A rocker that presses a feed wheel onto steel strap swings on this shaft. Everything on it is bored 11 mm. Positions along the axis, from the rocker's front face:

- rocker's front arm, 0 to 11.3 mm: 10.5 kN across the shaft
- fixed body, 11.5 to 43 mm
- rocker's rear arm, 43.2 to 59.4 mm: up to 6 kN
- M4 set screw in the rear arm at 51 mm, pointing at the axis, to keep the shaft in

The rocker swings 12 degrees, a few times per strap. The shaft must push out by hand once the screw is loosened, and must not stand out at either end. Damp surroundings, weekly oil. Make 2,000 a year.

The arms lie only 0.2 mm from the body. At 10.96 mm diameter the front arm gives 10,500 / 94 = 111 MPa in shear. If its load sits at mid-arm, bending adds 10,500 x 5.9 / 129 = 480 MPa. 42CrMo4 hardened to 48 HRC carries both and resists rubbing.

The shaft is turned, hardened, ground and blackened. Its 0.04 mm of play lets it slide in and out by hand. It is 58 mm long, with each end 0.7 mm inside its arm when centred, and has 0.5 mm chamfers to find the bores.

A groove 5 mm wide and 9.4 mm in diameter is centred at 51 mm, which is 50.3 mm from the shaft's front end. The 4 mm screw drops into it, so the shaft can't wander out. But the groove leaves 0.5 mm of play each way, and a shaft of the rocker's full 59.4 mm could stand out by that much at either end. The 0.7 mm taken off each end keeps the shaft at least 0.2 mm inside. A burr raised by the screw stays below the ground surface and doesn't jam the shaft when it is removed.

CAD program (FreeCAD, mm):

```python
"""Pivot shaft."""

import FreeCAD as App
import Part
from FreeCAD import Vector

RUN = 0.04
PIVOT_D = 11
REAR_Y = (43.2, 59.4)
KEEPER_Y = 51
KEEPER_GROOVE = (9.4, 5)
INSET = 0.7  # of each end from the rocker's face: 0.5 of play on the screw, and 0.2 to spare


def revolved(profile):
    """Revolves corners (radius, z)."""
    points = [Vector(radius, 0, z) for radius, z in profile]
    face = Part.Face(Part.makePolygon(points + points[:1]))
    return face.revolve(Vector(0, 0, 0), Vector(0, 0, 1), 360)


def ring_profile(bore, outside, length, edge):
    r = outside / 2
    return [(bore / 2, 0), (r - edge, 0), (r, edge), (r, length - edge), (r - edge, length), (bore / 2, length)]


def pivot_profile():
    r, (groove, width) = (PIVOT_D - RUN) / 2, KEEPER_GROOVE
    ends = [(radius, z + INSET) for radius, z in ring_profile(0, 2 * r, REAR_Y[1] - 2 * INSET, 0.5)]
    z0, z1 = KEEPER_Y - width / 2, KEEPER_Y + width / 2
    return [*ends[:3], (r, z0), (groove / 2, z0), (groove / 2, z1), (r, z1), *ends[3:]]


shaft = revolved(pivot_profile())

result = shaft
Part.show(result)
```
